This panel closes the left of a benchtop machine's lift-off hood, 200 a year, in a clean room where it is wiped with dilute peroxide. Measured back from the base's front and up from the bench, the 12 mm front panel leans from 0 at 64 mm high to 87 mm at 558 mm, and a 12 mm upright fascia goes on to 688 mm; both have a groove in the back, 3.1 mm wide and 2 mm deep, starting 202 mm from the machine's middle. A 6 mm roof sheet, its top at 688 mm, and a corner post 611 to 627 mm back both reach 204 mm from the middle. Front panel, fascia, roof and post are polypropylene, and are welded to this panel. The panel stands on the base at 70 mm, outside a lip whose outer face is at 201.5 mm, ends 635 mm back, and lies flush with the base at 208 mm.

The panel carries only its share of a hood that people lift off, so weight and wiping matter more than strength. I take 6 mm polypropylene sheet: it stands peroxide, welds to the other panels, and weighs about 1.9 kg, where 1.5 mm stainless would weigh over 4. Its inner face then lies at 202 mm, 0.5 mm clear of the base's lip.

It is cut to outline on a flat-bed router, with no tooling. The joints are cut in the same job, so the hood locates itself for welding. Along the sloping and upright front edges the inner 3 mm of the sheet runs on as a tongue 2 mm long, which enters the grooves. Inside, a 2 mm deep rebate takes the roof sheet and a 2 mm groove takes the corner post, which leaves 4 mm of wall at both. The outer roof edge has a 2 mm bevel, and the bottom edge 0.6 mm at the seam.

CAD program (FreeCAD, mm):

```python
"""Left side, drawn lying flat, as the mirror image of the right one.

x = 0 is the base's front, and the panel runs back toward -x; y is the height over the bench.
The outer face, 208 mm from the machine's middle, is at z = 0, and the inner face at z = -6.
In behind_front, slope_height and the names that end in _Y or _Z, y is the distance back, and z the height.
"""

import math
import FreeCAD as App
import Part
from FreeCAD import Vector

DEPTH = 635
HEIGHT = 688
TILT = 10
COS, TAN = (f(math.radians(TILT)) for f in (math.cos, math.tan))
DECK_Z = 70
SLOPE_Z = 64
CREASE_Z = 558
PLATE = 12
ROOF_BEVEL = 2
SEAM_BEVEL = 0.6
SKIN, REAR_T = 6, 8
FASCIA_Y = (CREASE_Z - SLOPE_Z) * TAN
DADO = 2
DADO_PLAY = 0.1
SKIN_TONGUE = SKIN / 2
CLEAT = 16


def outline(*points, z=0):
    """A closed outline."""
    corners = [Vector(x, y, z) for x, y in points]
    return Part.Face(Part.makePolygon(corners + corners[:1]))


def dadoes(rooms):
    """Straight grooves and rebates, each by its spans in x, y and z."""
    return [
        Part.makeBox(*[end - start for start, end in spans], Vector(*[start for start, end in spans]))
        for spans in rooms
    ]


def top_edges(part, y):
    """The edges of the top face that lie at y."""
    return [
        e for e in part.Edges
        if abs(e.BoundBox.ZMin) < 1e-4 and abs(e.BoundBox.ZMax) < 1e-4
        and abs(e.CenterOfMass.y - y) < 1e-4
    ]


def behind_front(z, depth=PLATE):
    """The y at the height z, at that depth behind the sloping front."""
    return depth / COS + (z - SLOPE_Z) * TAN


def slope_height(y, depth=PLATE):
    """The z at which that depth behind the sloping front reaches y."""
    return SLOPE_Z + (y - depth / COS) / TAN


ROOF_REBATE = ((FASCIA_Y + PLATE - DADO, DEPTH), (HEIGHT - SKIN, HEIGHT), (-SKIN, DADO - SKIN))
CLEAT_DADO = ((DEPTH - REAR_T - CLEAT - DADO_PLAY, DEPTH - REAR_T), (DECK_Z, HEIGHT), (-SKIN, DADO - SKIN))


def front_line(depth):
    """From the roof down to the deck, at that depth behind fascia and front panel."""
    return [(FASCIA_Y + depth, HEIGHT), (FASCIA_Y + depth, slope_height(FASCIA_Y + depth, depth)), (behind_front(DECK_Z, depth), DECK_Z)]


def make_right_side():
    part = outline(*front_line(PLATE), (DEPTH, DECK_Z), (DEPTH, HEIGHT)).extrude(Vector(0, 0, -SKIN))
    part = part.makeChamfer(ROOF_BEVEL, top_edges(part, HEIGHT))
    part = part.makeChamfer(SEAM_BEVEL, top_edges(part, DECK_Z))
    tongue = outline(*front_line(PLATE - DADO), *front_line(PLATE)[::-1], z=-SKIN).extrude(Vector(0, 0, SKIN_TONGUE))
    part = part.fuse(tongue).removeSplitter()
    return part.cut(dadoes([ROOF_REBATE, CLEAT_DADO])).removeSplitter()


result = make_right_side().mirror(Vector(0, 0, 0), Vector(1, 0, 0))
Part.show(result)
```
